Needed: the body of a 1 kW servo motor that drives a robot's shoulder by belt, 900 a year. It works inside a dry, closed casing. Distances run from the mounting face toward the rear, in mm; the shaft points to the front.

- Mounting: 70 mm pilot reaching 10 forward, four M6 screws from the front on a 90 mm circle.
- An M4 screw pulls the pilot sideways, 6 in front of the face, to tension the belt.
- Front bearing 25 x 47 x 12, from -2 to 10, which must locate the shaft both ways.
- Stator 62 across, bonded in, from 20 to 92. Its front end turns, 55 across, start at 15 and need 2 of air.
- Rear shield: joint at 102, a 62.06 mm spigot 4 long, four M3 screws on a 69 mm circle.
- Peak torque 8 N m. The shield's earth must reach the mounting plate through this part.

Bearing and stator must share one axis, or the rotor's air gap is uneven. I turn the housing from 6061 bar, and mill only the flange to an 80 mm square. It stays bare, because anodising would break the path to earth.

The 47 mm bearing bore ends on a web at 10 mm, and a circlip groove at the bearing's front holds it the other way. Behind the web the bore opens to 59 mm, which gives the end turns 2 mm of air on every side and leaves a 1.5 mm shoulder for the stator to stop on. The stator's bore is 62.1 mm, with 0.05 mm all round for adhesive, and runs on to the rear to take the shield's spigot.

The outside is 79 mm. That leaves a wall of 8.4 mm, enough for the M3 threads on their 69 mm circle. The flange is 12 mm thick and tapped M6. The tension screw's M4 thread goes 8 mm into the pilot, where the metal is 11.5 mm thick.

The part in CadQuery (millimetres):

```python
"""Motor housing."""

import math
import cadquery as cq

EDGE = 0.5
BOND_GAP = 0.1
PITCH = {3: 0.5, 4: 0.7, 5: 0.8, 6: 1, 8: 1.25, 12: 1.75}
BLIND_SPARE = 2
CASING_Z = 126
TENSION_Z = 132
TENSION_DEPTH = 8
MOTOR_SQUARE, MOTOR_CORNER_D, MOTOR_PILOT, MOTOR_PILOT_L, MOTOR_PCD, MOTOR_FLANGE_T = 80, 104, 70, 10, 90, 12
MOTOR_D = 79
MOTOR_L = 102
SHIELD_PCD = 69
STATOR_D = 62
STATOR_Z = (20, 92)
STATOR_STEP = 1.5
FRONT_BEARING, FRONT_BEARING_Z = (25, 47, 12, 32), -2  # 6005, between a shoulder and a circlip
CIRCLIP_GROOVE = (49.5, 1.85)


def polar(radius, angle):
    return radius * math.cos(math.radians(angle)), radius * math.sin(math.radians(angle))


def circle_of(pcd, count, first=0):
    return [polar(pcd / 2, first + 360 * k / count) for k in range(count)]


def thread_room(plane, origin, points, d, depth, spare=3):
    """A blind thread, with its core hole so many pitches deeper."""
    thread = cq.Workplane(plane, origin=origin).pushPoints(points).circle(d / 2).extrude(-depth)
    core = (
        cq.Workplane(plane, origin=origin)
        .pushPoints(points)
        .circle(round(d - PITCH[d], 1) / 2)
        .extrude(-depth - spare * PITCH[d])
    )
    return thread.union(core)


MOTOR_FLANGE_SCREWS = circle_of(MOTOR_PCD, 4, 45)
SHIELD_SCREWS = circle_of(SHIELD_PCD, 4, 45)
FRONT_SEAT_END = FRONT_BEARING_Z + FRONT_BEARING[2]

pilot_r = MOTOR_PILOT / 2
flange_r = MOTOR_CORNER_D / 2
body_r = MOTOR_D / 2
seat_r = FRONT_BEARING[1] / 2
shoulder_r = seat_r - 3
step_r = STATOR_D / 2 - STATOR_STEP
bore_r = (STATOR_D + BOND_GAP) / 2
shoulder_end = FRONT_SEAT_END + 3

# Half section (radius, z), with its outer corners chamfered
section = [
    (seat_r + EDGE, -MOTOR_PILOT_L),
    (pilot_r - EDGE, -MOTOR_PILOT_L),
    (pilot_r, -MOTOR_PILOT_L + EDGE),
    (pilot_r, 0),
    (flange_r - EDGE, 0),
    (flange_r, EDGE),
    (flange_r, MOTOR_FLANGE_T - EDGE),
    (flange_r - EDGE, MOTOR_FLANGE_T),
    (body_r, MOTOR_FLANGE_T),
    (body_r, MOTOR_L - EDGE),
    (body_r - EDGE, MOTOR_L),
    (bore_r + EDGE, MOTOR_L),
    (bore_r, MOTOR_L - EDGE),
    (bore_r, STATOR_Z[0]),
    (step_r + EDGE, STATOR_Z[0]),
    (step_r, STATOR_Z[0] - EDGE),
    (step_r, shoulder_end),
    (shoulder_r + EDGE, shoulder_end),
    (shoulder_r, shoulder_end - EDGE),
    (shoulder_r, FRONT_SEAT_END + EDGE),
    (shoulder_r + EDGE, FRONT_SEAT_END),
    (seat_r, FRONT_SEAT_END),
    (seat_r, -MOTOR_PILOT_L + EDGE),
]

circlip_groove = (
    cq.Workplane("XY", origin=(0, 0, FRONT_BEARING_Z))
    .circle(CIRCLIP_GROOVE[0] / 2)
    .extrude(-CIRCLIP_GROOVE[1])
)
flange_holes = (
    cq.Workplane("XY")
    .pushPoints(MOTOR_FLANGE_SCREWS)
    .circle(6 / 2)
    .extrude(MOTOR_FLANGE_T)
)

housing = (
    cq.Workplane("XZ")
    .polyline(section)
    .close()
    .revolve(360, (0, 0, 0), (0, 1, 0))
    .cut(circlip_groove)
    .intersect(cq.Workplane("XY").box(MOTOR_SQUARE, MOTOR_SQUARE, 3 * MOTOR_L))
    .cut(flange_holes)
    .cut(thread_room("XY", (0, 0, MOTOR_L), SHIELD_SCREWS, 3, 9))
    .cut(thread_room("ZX", (0, MOTOR_PILOT / 2, CASING_Z - TENSION_Z), [(0, 0)], 4, TENSION_DEPTH, BLIND_SPARE))
)

result = housing
```
